We need a bolt that holds the rear bearing on the shaft of a 24,000 rpm spindle; 3,000 a year. Seen from the rear, the shaft only ever turns clockwise.

Distances are from the rear face of the bearing's inner ring:

- **Inner ring:** 10 mm bore, 15.2 mm outside at this face. The bolt must press on this ring alone.
- **Shaft:** ends 0.5 mm inside the ring, with an M6 left-hand thread tapped 12 mm deep from there.
- **Body:** a boss with a 26 mm bore surrounds the bearing and ends 1 mm behind the face. The bolt is tightened from the rear with an open spanner.
- **Cover, fitted afterwards:** an 18 mm recess whose floor is 6 mm behind the face.

Springs push the bearing rearward against the bolt with 160 N, all the time. Tightening torque is 4 N m. A workshop must be able to undo the bolt to change bearings.

Bearing drag and every start push the bolt anticlockwise, seen from the rear. That tightens a left-hand thread. Slowing down acts the other way, so the thread also gets locking compound.

I turn the bolt from C45 bar and mill its flats. The head is 14 mm across: it stays on the 15.2 mm inner ring and clears the cover's recess by 2 mm all round. It is 4.5 mm high, which leaves 1.5 mm to the recess floor.

The two flats are 10 mm apart and start 1 mm above the seat, level with the end of the boss, so a spanner reaches their full 3.5 mm. Opposite flats also keep the head balanced.

The shank is 10 mm long and can't bottom in the tapped hole. Under the head, a 4.6 mm neck lets the threading tool run out. It is the weakest section: 4 N m / (0.2 x 6 mm) = 3.3 kN, over 16.6 mm², is 200 MPa in tension. That clamping force is some 20 times the springs' 160 N.

The model, in CadQuery:

```python
"""Shaft bolt."""

import cadquery as cq

UNDERCUT_W = 2
BOLT_THREAD = 6
BOLT_L = 10
BOLT_D, BOLT_HEAD_L, BOLT_AF, BOLT_FLATS_L, BOLT_NECK = 14, 4.5, 10, 3.5, 4.6


def spanner_flats(across, length):
    """What the cutter takes away to leave flats, from z = 0 up."""
    return cq.Workplane("XY").rarray(2 * across, 1, 2, 1).rect(across, across).extrude(length)


head = (
    cq.Workplane("XY")
    .circle(BOLT_D / 2)
    .extrude(BOLT_HEAD_L)
    .faces(">Z")
    .edges()
    .chamfer(0.3)
    .faces("<Z")
    .edges()
    .chamfer(0.2)
    .cut(spanner_flats(BOLT_AF, BOLT_FLATS_L).translate((0, 0, BOLT_HEAD_L - BOLT_FLATS_L)))
)

neck = cq.Workplane("XY").circle(BOLT_NECK / 2).extrude(-UNDERCUT_W)

thread = (
    cq.Workplane("XY", origin=(0, 0, -BOLT_L))
    .circle(BOLT_THREAD / 2)
    .extrude(BOLT_L - UNDERCUT_W)
    .faces("<Z")
    .edges()
    .chamfer(0.7)
)

result = head.union(neck).union(thread)
```
